Four thin voltage-sensing wires climb the right wall inside the feeder cubicle of an indoor 24 kV switchgear lineup, from z 630 mm above the floor to a grommet in the front wall at z 1,017, and need a support that ties up to 5 mm wide can hold them to. With x inward from the right wall's inner face and y back from the front wall's rear face, the grommet is at x 48, y 0, an insulator rail occupies the wall from y 181 back, and the nearest live bar, epoxy coated, has its corner at x 148, y 206, z 852 to 860. Earthed metal must stay 136 mm from that bar; the only load is the wires' own weight, and 600 supports are needed a year.

Loose wires could swing toward the live bar, so they are tied to a small channel on the wall. It is folded from 1.52 mm galvanised DX51D, ample for four thin wires, and runs 270 mm, from z 665 to 935. Three tie points 120 mm apart each have two slots, 3.2 × 7 mm, with a 6 mm bridge between them for the tie.

The tie face is 28 mm wide and looks forward, so the wires lie on the side away from the bars. A 20 mm flange lies on the wall for spot welding, and a 12 mm flange stiffens the free edge. That edge ends 28 mm from the wall and 138 mm behind the front wall. To the bar's corner this leaves 120 mm across and 68 mm in depth, or 138 mm direct, against the 136 mm asked. A wider rail would soon break that limit.

CAD program (build123d, mm):

```python
"""Short wire rail, drawn where it stands in the cubicle. x 0 is the right wall's outer face, 1.9 mm outside its inner face, and inward is -x;
y 0 lies 23.8 mm in front of the front wall's rear face, and y runs back; z runs up from the floor."""

from build123d import *

SKIN = 1.52
WALL = 1.9
WIRE_RAIL_Y = 150
WIRE_RAIL_W = 28
SHORT_WIRE_RAIL_ZS = [680, 800, 920]
WAYS = {"+x": Vector(1, 0, 0), "-x": Vector(-1, 0, 0), "+y": Vector(0, 1, 0), "-y": Vector(0, -1, 0), "+z": Vector(0, 0, 1), "-z": Vector(0, 0, -1)}
CUT = Mode.SUBTRACT


def middle(span):
    return (span[0] + span[1]) / 2


def size(span):
    return span[1] - span[0]


def about(centre, width):
    return (centre - width / 2, centre + width / 2)


def block(xs, ys, zs, mode=Mode.ADD):
    with Locations((middle(xs), middle(ys), middle(zs))):
        Box(abs(size(xs)), abs(size(ys)), abs(size(zs)), mode=mode)


def pad(plane, sketch, start, end, mode=Mode.ADD):
    extrude(plane.offset(start) * sketch, amount=end - start, dir=plane.z_dir, mode=mode)


def tie_bridges(points, axis, along):
    """Pairs of slots through a sheet; a tie round the bar between them holds wires that run along it."""
    across = next(a for a in "xyz" if a not in (axis, along))
    sizes = {axis: 8, along: 7, across: 3.2}
    with Locations(*[Vector(p) + WAYS[side + across] * 4.6 for p in points for side in "+-"]):
        Box(*[sizes[a] for a in "xyz"], mode=CUT)


def bent(points, t, r=None):
    """Section of a bent strip: the points run along one face, and the metal lies to their left."""
    r, line = r or t, [Vector(p) for p in points]
    ways = [(b - a).normalized() for a, b in zip(line, line[1:])]
    lefts = [Vector(-w.Y, w.X) for w in ways]
    other = [p + (a + b) * (t / (1 + a.dot(b))) for p, a, b in zip(line, lefts[:1] + lefts, lefts + lefts[-1:])]
    with BuildSketch() as section:
        Polygon(*line, *other[::-1], align=None)
        for k in range(1, len(line) - 1):
            inner, outer = (other[k], line[k]) if ways[k - 1].cross(ways[k]).Z > 0 else (line[k], other[k])
            fillet(section.vertices().sort_by_distance(inner)[0], r)
            fillet(section.vertices().sort_by_distance(outer)[0], r + t)
    return section.sketch


def tray(side, level, first, second, t, flanges):
    """A sheet whose outer face looks toward side at level, and spans the two other axes in x, y, z order.
    flanges: for an edge, the outside height of its flange (negative: folded outward), or (height, return lip). Inner radius t."""
    inward, spans = -WAYS[side], dict(zip([a for a in "xyz" if a != side[1]], (first, second)))
    flat = {a: (lo + 2 * t * ("-" + a in flanges), hi - 2 * t * ("+" + a in flanges)) for a, (lo, hi) in spans.items()}
    flat[side[1]] = (level, level + t * sum(inward))
    block(flat["x"], flat["y"], flat["z"])
    for edge, flange in flanges.items():
        height, lip = flange if isinstance(flange, tuple) else (flange, 0)
        along = next(a for a in spans if a != edge[1])
        corner = {side[1]: flat[side[1]][height < 0], edge[1]: spans[edge[1]][edge[0] == "+"], along: middle(flat[along])}
        plane = Plane(origin=[corner[a] for a in "xyz"], x_dir=WAYS[edge], z_dir=WAYS[edge].cross(inward * height))
        points = [(-3 * t, 0), (0, 0), (0, abs(height))] + [(-lip, abs(height))] * bool(lip)
        pad(plane, bent(points, t), *about(0, size(flat[along])))


zs = SHORT_WIRE_RAIL_ZS

with BuildPart() as rail:
    tray("-y", WIRE_RAIL_Y, (-WALL - WIRE_RAIL_W, -WALL), (zs[0] - 15, zs[-1] + 15), SKIN, {"-x": 12, "+x": 20})
    tie_bridges([(-WALL - WIRE_RAIL_W / 2, WIRE_RAIL_Y, z) for z in zs], "y", "z")

result = rail.part
```
